This is the grip of a pencil-like glass cutter, and it also stores the cutting oil.

- Front end: takes an M10 × 1 male thread that enters 10 mm. A hard sealing ring sits between, with a cone 11.6 mm across at the end face and sloping 30° from that face.
- Rear end: takes an M10 × 1 cap that enters 5.6 mm and is removed for filling. Its 8.5 × 2 mm O-ring needs a seat of the same cone.
- Holds at least 5 ml between the two threaded plugs.
- 10 to 14 mm across, 140 mm long at most, 30 g at most.
- Carries 44 N along its axis and 1.1 N·m of bending at the front end.
- Must not slip in oily fingers; coloured, and sold on looks.
- 200,000 a year.

Oil volume inside a slim grip calls for a thin tube. I use aluminium 6063, 12 mm outside and 9 mm inside, because 9 mm is already the tapping size for M10 × 1 and nothing has to be bored. At 118 mm long it leaves about 102 mm between the plugs, or 6.5 ml, and weighs 14 g.

Both ends are alike: an 11.6 mm countersink at 30° for the seals, then thread to 13 mm deep. The wall beside the thread is 1 mm, and 1.1 N·m there gives about 13 MPa.

For grip, two bands of 40 curved cuts sit 43.5 mm either side of the middle. Between them are four rows of five four-dimple flowers, neighbouring rows staggered by half a pitch. The cuts are 0.2 mm deep and the dimples 0.25 mm, so the tank wall stays sound. They are made after anodising and show bright against the colour.

The part in FreeCAD (millimetres):

```python
"""Handle."""

import math

import FreeCAD as App
import Part
from FreeCAD import Vector

HANDLE_D, HANDLE_L = 12, 118
THREAD_D, PITCH, TAPPED_L = 10, 1, 13  # M10 x 1
TANK_D = THREAD_D - PITCH  # the tube's bore is the tapping size
MOUTH_D, MOUTH_SLOPE = 11.6, 30  # a countersink seats each black ring and wedges it inward
BAND_Z, BAND_CUTS = 43.5, 40  # two grip bands, from the middle
CUT_R, CUT_SPAN, CUT_OFFSET = 4.5, 136, 1  # each cut is an arc that runs into its neighbours at both ends
CUT_D, CUT_DEPTH = 1, 0.2  # round-bottomed, depth
ROWS = 4  # of flowers
FLOWERS, FLOWER_Z, FLOWER_PITCH = 5, -29, 12.3
PETAL_R, PETAL_FLOOR, PETAL_DEPTH = 1.4, 0.9, 0.25  # dimples with the cuts' radius round a small floor, depth

FACING_X = App.Rotation(Vector(1, 1, 1), 120)  # x to y, y to z, z to x


def turned(z, angle):
    """A place at height z, turned about the handle's axis."""
    return App.Placement(Vector(0, 0, z), App.Rotation(Vector(0, 0, 1), angle))


def placed(shape, placement):
    """A copy of a shape, moved by a placement."""
    copy = shape.copy()
    copy.Placement = placement * shape.Placement
    return copy


def cut_path():
    """The centre line of one curved cut, on the handle's +x side."""
    arc = Part.makeCircle(CUT_R, Vector(0, 0, 0), Vector(0, 0, 1), 180 - CUT_SPAN / 2, 180 + CUT_SPAN / 2)
    centre = Vector(HANDLE_D / 2 + CUT_D / 2 - CUT_DEPTH, CUT_R - CUT_OFFSET, 0)
    return placed(arc, App.Placement(centre, FACING_X))


def petal_planes():
    """The floors of one flower's four dimples, on the handle's +x side."""
    a = math.degrees(PETAL_R / (HANDLE_D / 2))
    floor = App.Placement(Vector(HANDLE_D / 2 - PETAL_DEPTH, 0, 0), FACING_X)
    return [turned(z, turn) * floor for z, turn in ((-PETAL_R, 0), (0, a), (0, -a), (PETAL_R, 0))]


def flower_stations(row):
    """Where the flowers of a row lie; neighbouring rows are staggered by half a pitch."""
    return [FLOWER_Z + (i + row % 2 / 2) * FLOWER_PITCH for i in range(FLOWERS)]


path = cut_path()
start, tangent = path.valueAt(path.FirstParameter), path.tangentAt(path.FirstParameter)
across = App.Rotation(Vector(1, 0, 0), tangent.cross(Vector(1, 0, 0)), tangent, "ZXY")
profile = placed(Part.makeCircle(CUT_D / 2), App.Placement(start, across))
cut = Part.Wire([path]).makePipeShell([Part.Wire([profile])], True, False)

petal = Part.makeCylinder((PETAL_FLOOR + CUT_D) / 2, CUT_D)
petal = petal.makeFillet(CUT_D / 2, [e for e in petal.Edges if e.BoundBox.ZMax < CUT_D / 2])

cuts = [placed(cut, turned(z, i * 360 / BAND_CUTS)) for z in (-BAND_Z, BAND_Z) for i in range(BAND_CUTS)]
flowers = [turned(z, row * 360 / ROWS) for row in range(ROWS) for z in flower_stations(row)]
petals = [placed(petal, flower * plane) for flower in flowers for plane in petal_planes()]

handle = Part.makeCylinder(HANDLE_D / 2, HANDLE_L, Vector(0, 0, -HANDLE_L / 2))
mouth_h = (MOUTH_D - THREAD_D) / 2 * math.tan(math.radians(MOUTH_SLOPE))
for side in (1, -1):
    end, inward = Vector(0, 0, side * HANDLE_L / 2), Vector(0, 0, -side)
    handle = handle.cut(Part.makeCylinder(THREAD_D / 2, TAPPED_L, end, inward))
    handle = handle.cut(Part.makeCone(MOUTH_D / 2, THREAD_D / 2, mouth_h, end, inward))
handle = handle.cut(Part.makeCylinder(TANK_D / 2, HANDLE_L, Vector(0, 0, -HANDLE_L / 2)))
handle = handle.cut(cuts).removeSplitter()
handle = handle.cut(petals).removeSplitter()

result = handle
Part.show(result)
```
